Design the conductor of an induction motor's rotor: it carries the induced current that makes 0.88 N m at up to 24,000 rpm. The rotor's steel stack is 100 mm long and 39.4 mm across, with 14 round holes of 4.2 mm on a 34 mm circle, twisted by 20° from end to end. The conductor must fill the holes and join them electrically at both ends. There, measured from each end face of the stack, a steel hub 27 mm across occupies the middle for 9 mm, and a 39 mm disc follows it. Hub and disc turn with the rotor and are fitted later. Keep the resistance low, since its heat has to leave through the air gap. Yearly need: 3,000.

Loose bars would need 28 joints per rotor, so the cage is cast in one straight into the stack, in a steel die that 3,000 a year can carry. A356 feeds well along 100 mm bars only 4.2 mm thick. It conducts about 40% as well as copper; pure aluminium would run cooler, and I accept that loss.

In a two-pole cage with 14 bars, each end ring carries 1 / (2 sin(180°/14)) = 2.25 times the bar current. A bar has 13.9 mm², so a ring needs 31 mm² to run no hotter; it has about 36. It is 7 mm long, 28 mm in the bore and 39 mm outside at the stack, and both faces taper so that the die draws off. That clears the hub by 0.5 mm and the disc by 2 mm. At full speed the rim's hoop stress is only about 6 MPa.

CAD program (FreeCAD, mm):

```python
"""Rotor cage."""

import FreeCAD as App
import Part
from FreeCAD import Vector

STACK = 100
BARS, BAR_D, BAR_CIRCLE, SKEW = 14, 4.2, 34, 20
END_RING = (28, 39, 7)  # bore, outside, length


def turned(profile):
    """Revolves a list of (diameter, z) about Z."""
    points = [Vector(d / 2, 0, z) for d, z in profile]
    face = Part.Face(Part.makePolygon(points + points[:1]))
    return face.revolve(Vector(0, 0, 0), Vector(0, 0, 1), 360)


def rotor_bars():
    section = Part.Wire(Part.Circle(Vector(BAR_CIRCLE / 2, 0, 0), Vector(0, 0, 1), BAR_D / 2).toShape())
    spine = Part.Wire(Part.makeLine(Vector(0, 0, 0), Vector(0, 0, STACK)))
    helix = Part.Wire(Part.makeHelix(STACK * 360 / SKEW, STACK, BAR_CIRCLE / 2).Edges)

    # The straight spine keeps the section level, the helix turns it about Z
    sweep = Part.BRepOffsetAPI.MakePipeShell(spine)
    sweep.setAuxiliarySpine(helix, True, 0)
    sweep.add(section)
    sweep.build()
    sweep.makeSolid()
    bar = sweep.shape()
    return [bar.rotated(Vector(0, 0, 0), Vector(0, 0, 1), i * 360 / BARS) for i in range(BARS)]


def rotor_ring(face, end):
    bore, outside, _ = END_RING
    return turned([(bore, face), (outside, face), (outside - 0.6, end), (bore + 1, end)])


bars, long = rotor_bars(), END_RING[2]
cage = rotor_ring(0, -long).multiFuse([rotor_ring(STACK, STACK + long), *bars])

result = cage
Part.show(result)
```
